Each end of a robot's rod needs a forked end that turns on a pivot. With 12 per robot, that makes 720 a year. The same piece must serve at elbow and wrist.

Origin: the middle of the pivot, with the rod along z.

- The pivot runs in two flanged ball bearings, 4 × 11 × 4 mm with 12.5 × 1 mm flanges. Their inner rings are clamped against the joint's middle piece at ±8.5, and their outer faces are at ±12.5.
- The rod is a tube, 10 mm outside and 7 mm inside, which starts at z 23. A jig will set the distance between the pivots.
- At the wrist, another fork's eye, 16 mm across, turns between the bearings. Its corners sweep a radius of 14.6 about the pivot, up to 70° either way. That fork's ears are 15 mm apart, and this piece's eyes turn between them.
- At the elbow, the arm's round eye stands beside the joint. It is 22 mm across, its axis runs through the middle of the pivot and square to it, and its face is 12.5 from there. The rod swings up to 40° either way from square to that axis.

The rod carries 250 N in pull or push, and accelerates at several g, so keep the piece light.

Two ears on a round spigot carry the load straight from bearings to tube. I mill the ears and bearing seats from a 7075-T6 block, then turn the spigot.

The gap between the ears is 17 mm, which lets the 16 mm eye of the other fork pass with 0.5 mm a side. The throat is 18 mm deep, clear of the 14.6 mm sweep. The elbow needs that depth: with the rod swung 40°, the edge of the throat's floor is 18 × cos 40° − 4 × sin 40° = 11.2 mm from the axis of the arm's eye, whose radius is 11. The ears are 3 mm thick, so each bearing's flange bears on the outside and its inner ring ends flush with the inner face.

Each eye is 14 mm across, which leaves 0.5 mm a side between the other fork's ears. At its thinnest it leaves two sections of 1.5 × 3 mm, and half the rod's force gives 125/9 = 14 MPa. Below the eye an 8 mm strap leads to the back.

The spigot is 6.75 mm in diameter and 14 mm long, for bonding into the 7 mm tube. About 13 mm of it is bonded, so 250 N on π × 6.75 × 13 = 276 mm² is 0.9 MPa in the adhesive. The back stops at z 22.5, half a millimetre short of the tube, so the jig and not the saw sets the rod's length.

CAD program (CadQuery, mm):

```python
"""Rod yoke."""

import cadquery as cq

LEAD = 0.5
F694_D, F694_WIDTH, F694_PROUD = 11, 4, 1
SEAT_BOND = 0.02  # outer rings are set in retaining compound, and the load presses each against its flange
YOKE_GAP, YOKE_EAR, YOKE_STRAP = 17, 14, 8
YOKE_THROAT, YOKE_ROOT = 18, 4.5
YOKE_BACK, YOKE_NECK = 22.5, 12
CLEVIS_W = YOKE_GAP + 2 * (F694_WIDTH - F694_PROUD)
EAR_LEAD, EAR_BLEND = 0.2, 3.5
YOKE_SPIGOT = 14
TUBE_D, TUBE_WALL, TUBE_BOND = 10, 1.5, 0.25


def shoulders():
    """The cone that is turned on a clevis' back, from outside it to its neck."""
    r = CLEVIS_W / 2 + 1.5
    return [(r, YOKE_BACK + YOKE_NECK / 2 - r), (YOKE_NECK / 2, YOKE_BACK)]


def ear_blank():
    """An eye on its strap, which runs along z."""
    side = cq.Workplane("YZ", origin=(-CLEVIS_W / 2, 0, 0))
    eye = side.circle(YOKE_EAR / 2).extrude(CLEVIS_W)
    strap = side.center(0, YOKE_BACK / 2).rect(YOKE_STRAP, YOKE_BACK).extrude(CLEVIS_W)
    y = YOKE_STRAP / 2
    z = ((YOKE_EAR / 2) ** 2 - y**2) ** 0.5
    corners = cq.selectors.BoxSelector((-1, -y - 0.1, z - 0.1), (1, y + 0.1, z + 0.1))
    return eye.union(strap).edges(corners).fillet(EAR_BLEND)


def ears():
    """Two ears about the x axis, joined toward +z."""
    slot = (
        cq.Workplane("XY", origin=(0, 0, -YOKE_EAR))
        .box(YOKE_GAP, 2 * YOKE_EAR, YOKE_THROAT + YOKE_EAR, centered=(True, True, False))
        .edges("|Y and >Z")
        .fillet(YOKE_ROOT)
    )
    turned = (
        cq.Workplane("XZ")
        .polyline([*shoulders(), (CLEVIS_W, YOKE_BACK)])
        .close()
        .revolve(360, (0, 0, 0), (0, 1, 0))
    )
    body = ear_blank().cut(slot).cut(turned)
    seat = F694_D + SEAT_BOND
    for plane, x in (("YZ", CLEVIS_W / 2), ("ZY", -CLEVIS_W / 2)):
        body = body.copyWorkplane(cq.Workplane(plane, origin=(x, 0, 0))).cskHole(
            seat, seat + 2 * EAR_LEAD, 90, depth=CLEVIS_W / 2
        )
    return body


YOKE_R = (TUBE_D - TUBE_BOND) / 2 - TUBE_WALL

spigot = (
    cq.Workplane("XY", origin=(0, 0, YOKE_BACK))
    .circle(YOKE_R)
    .extrude(YOKE_SPIGOT)
    .faces(">Z")
    .edges()
    .chamfer(LEAD)
)

result = ears().union(spigot)
```
